A vacuum hose has to plug into the tail of a sander and be released by hand. This part is the hose's end.

Depths are measured into the tool's socket from its rear face.

- Socket: 31.7 mm bore at the mouth, 31.2 mm at 22 mm deep, closed to this part beyond 32; outside 40 mm.
- Two opposite slots, 5.8 mm wide, lead in and then turn 25 degrees clockwise. The turned part is 5.4 mm wide, centred 8 mm deep, with a springy catch.
- Hose: corrugated HDPE, 28 mm bore, with a smooth end 34 mm outside and 22 mm long. The joint must be airtight and permanent.
- The air bore should be close to the tool's 27 mm.
- A snagged hose pulls with 100 N.
- Dusty, often dropped; 20,000 a year.

The hose is HDPE, so the cuff is too: the two can then be spin-welded, which is airtight and needs no glue. HDPE also survives being dropped.

The hose's socket is 20 mm deep and 33.5 to 33.9 mm across, a little under the hose's 34 mm, so that the faces rub and melt. The plug end is 31 mm outside with a chamfered lip, reaches 22 mm into the tool, and has a 27 mm bore, which leaves a 2 mm wall. A 41.5 mm shoulder between them stops against the tool's face and gives the hand something to twist.

Two 5 mm lugs stand 8 mm inside the tool's socket. They reach 38 mm across, just inside its 40 mm. At 100 N each lug carries 50 N, or 2.5 MPa in shear.

The mould splits along the axis with one lug in each half, so the lugs point in the opening direction. Side cores form the bore and the ends.

The model, in OpenSCAD:

```openscad
// Hose cuff. z runs out of the tool, toward the hose; the rear face of the tool's socket is at z = SWIVEL_L.

$fn = 96;

DRAFT = 1;
SWIVEL_BORE = 27;
SWIVEL_L = 36;
CUFF_D = 31;
LUG_Z = 28;
VAC_D = 34;

VAC_SOCKET = 20;
CUFF_END = SWIVEL_L + 4 + VAC_SOCKET;
CUFF_INSIDE = [
    [SWIVEL_BORE, 14],
    [SWIVEL_BORE + 0.5, SWIVEL_L + 4],
    [VAC_D - 0.5, SWIVEL_L + 4],
    [VAC_D - 0.1, CUFF_END]
];

// A profile of [diameter, z] revolved about z.
module turned(profile) {
    rotate_extrude()
        polygon([for (p = profile) [p[0] / 2, p[1]]]);
}

module lug() {
    length = 19 - 14.5;
    translate([14.5, 0, LUG_Z])
        rotate([0, 90, 0])
            cylinder(h = length, r1 = 5 / 2, r2 = 5 / 2 - length * tan(DRAFT));
}

module cuff() {
    turned(concat(
        [
            [CUFF_D - 1, 14],
            [CUFF_D, 15],
            [CUFF_D, SWIVEL_L + 0.1],
            [41.5, SWIVEL_L + 0.6],
            [41.5, CUFF_END]
        ],
        [for (i = [len(CUFF_INSIDE) - 1 : -1 : 0]) CUFF_INSIDE[i]]
    ));

    // bayonet lugs
    lug();
    mirror([1, 0, 0]) lug();
}

cuff();
```
